This link joins the shoulder joint of a palletizing robot to its elbow joint. Both joints end in round sockets on one axis, 469.1 mm apart from mouth to mouth, each 15 mm deep.

- Shoulder: bore 129 mm (milled), collar 137, neck behind it 140. Sixteen countersunk holes for M4 x 10, evenly spaced, the first 11.25° from a dowel slot.
- Elbow: bore 94 mm (bored), collar 102, neck 105. Twelve such holes, the first 15° from its slot.

The holes lie 5.7 mm from each mouth. A rubber band 11 mm wide covers each collar and its screws, flush with the neck. Both slots take a 3 mm dowel, run 5 mm in from the mouth and face the same side.

Peak bending, when the brakes stop the arm, is 470 N m at the shoulder and 200 N m at the elbow; a sudden swing can also twist the link with 380 N m. Cables run through it, and no screw tip may touch them. People handle the outside. Keep it light. 600 a year.

The two ends differ by 35 mm in diameter, so a plain tube would need a separate fitting at each end. I cast link and flare in one piece of A356, in sand round a core; at 600 a year a die for this length doesn't pay. The outside runs in one smooth curve from 140 to 105 mm.

The wall is 4.5 mm. If the full 470 N m reached the slim part, it would give 470,000 / (π x 50.25² x 4.5) = 13 MPa, so stiffness and sound casting decide, not strength.

Each end is turned to a spigot 14.8 mm long, which stops short of the socket's floor, so the shoulder seats on the mouth. Play is 0.05 mm on the radius in the milled socket and 0.02 in the bored one. The M4 threads sit 0.06 mm nearer the shoulder than the countersinks, so the screws pull it tight. Inside, the spigots are 115 and 80 mm across, which keeps each screw tip 1 mm within the metal.

The model, in CadQuery:

```python
"""Upper arm tube. Z runs from the shoulder joint's axis toward the elbow; the sockets' mouths lie at z = 90 and 559.1, and both dowels face +X."""

import cadquery as cq

UPPER_ARM = 636.1
LEAD = 0.4  # lead-in chamfer of seats and spigots
SLIP = 0.02
BORED_R, MILLED_PLAY = 50, 0.05  # past the boring head, seats are turned; seam sockets are milled, and their spigots have more play
BAND_WALL = 1.5
SINK_ROOM = 0.9
SEAM_DRAW = 0.06  # a spigot's threads lie so far short of the countersinks, so that the cones draw it onto its shoulder
KEY_PIN = (3, 8)
KEY_DEPTH = 3


class Seam:
    """A collar that takes a flange or a tube's spigot, with radial screws under a rubber band."""

    def __init__(self, r, ring, band, seat, screw, screw_length, screws):
        self.r = r  # outside of the link
        self.seat = seat  # height of the shoulder inside
        self.screw = screw  # thread, and the collar's wall
        self.screw_length = screw_length
        self.screws = screws
        self.height = ring + band  # ring: width of the bright ring; fixed seams have none
        self.collar = r - BAND_WALL
        self.bore = self.collar - screw
        self.spigot = self.bore - (SLIP if self.bore <= BORED_R else MILLED_PLAY)
        self.screw_z = max(ring, SINK_ROOM) + 1.1 * screw


UPPER_ROOT, UPPER_TIP = Seam(70, 0, 11, -4, 4, 10, 16), Seam(52.5, 0, 11, -4, 4, 10, 12)
NECKS = (79, 66)
UPPER_ROWS = ((UPPER_ROOT.r, NECKS[0] + UPPER_ROOT.height), (62.5, 135), (56.5, 205), (53.5, 310), (52.5, 440), (UPPER_TIP.r, UPPER_ARM - NECKS[1] - UPPER_TIP.height))
UPPER_TUBE = (UPPER_ROWS, 4.5, UPPER_ROOT, UPPER_TIP)


def radial_holes(place, seam, z, d, count, first=0.0):
    """Holes through the spigot's wall, from outside into the hollow."""
    hole = cq.Solid.makeCylinder(d / 2, seam.bore - spigot_bore(seam) + 1, cq.Vector(0, 0, 0), cq.Vector(-1, 0, 0))
    return (
        cq.Workplane(place)
        .workplane(offset=z)
        .polarArray(seam.bore, first, 360, count)
        .eachpoint(lambda loc: hole.moved(loc), useLocalCoordinates=True)
    )


def tube_ends(rows, root, tip):
    return (
        (cq.Plane((0, 0, rows[0][1] - root.height), (1, 0, 0), (0, 0, 1)), root),
        (cq.Plane((0, 0, rows[-1][1] + tip.height), (1, 0, 0), (0, 0, -1)), tip),
    )


def flared(rows, before=(), after=()):
    """A round body whose side is one smooth curve through (radius, z) rows."""
    start, end = [*before, rows[0]], [rows[-1], *after]
    return (
        cq.Workplane("XZ")
        .moveTo(*rows[0])
        .spline(rows[1:], includeCurrent=True)
        .polyline([*after, (0, end[-1][1]), (0, start[0][1]), *before], includeCurrent=True)
        .close()
        .revolve(360, (0, 0, 0), (0, 1, 0))
    )


def spigot_bore(seam):
    return seam.collar - seam.screw_length - 1  # the screws' tips stay in the wall, away from the cables


def tube_hollow(rows, wall, root, tip, past=1.0):
    (r0, z0), (r1, z1) = rows[0], rows[-1]
    inside = [(r - wall, z) for r, z in rows[1:-1]] + [(r1 - wall, z1 - 35)]
    return flared(inside, [(spigot_bore(root), z0 - root.height + root.seat - past), (spigot_bore(root), z0 + 5)],
                  [(spigot_bore(tip), z1 - 5), (spigot_bore(tip), z1 + tip.height - tip.seat + past)])


def make_link_tube(rows, wall, root, tip):
    tube = flared(rows)
    for place, seam in tube_ends(rows, root, tip):
        foot = seam.seat + 0.2
        tube = tube.union(cq.Workplane(place).workplane(offset=foot).circle(seam.spigot).extrude(seam.height - foot))
    tube = tube.faces("<Z or >Z").edges().chamfer(LEAD)
    tube = tube.cut(tube_hollow(rows, wall, root, tip))
    for place, seam in tube_ends(rows, root, tip):
        tube = tube.cut(radial_holes(place, seam, seam.screw_z + SEAM_DRAW, seam.screw, seam.screws, 180 / seam.screws))
        tube = tube.cut(radial_holes(place, seam, seam.height - KEY_DEPTH, KEY_PIN[0] - SLIP, 1))
    return tube


result = make_link_tube(*UPPER_TUBE)
```
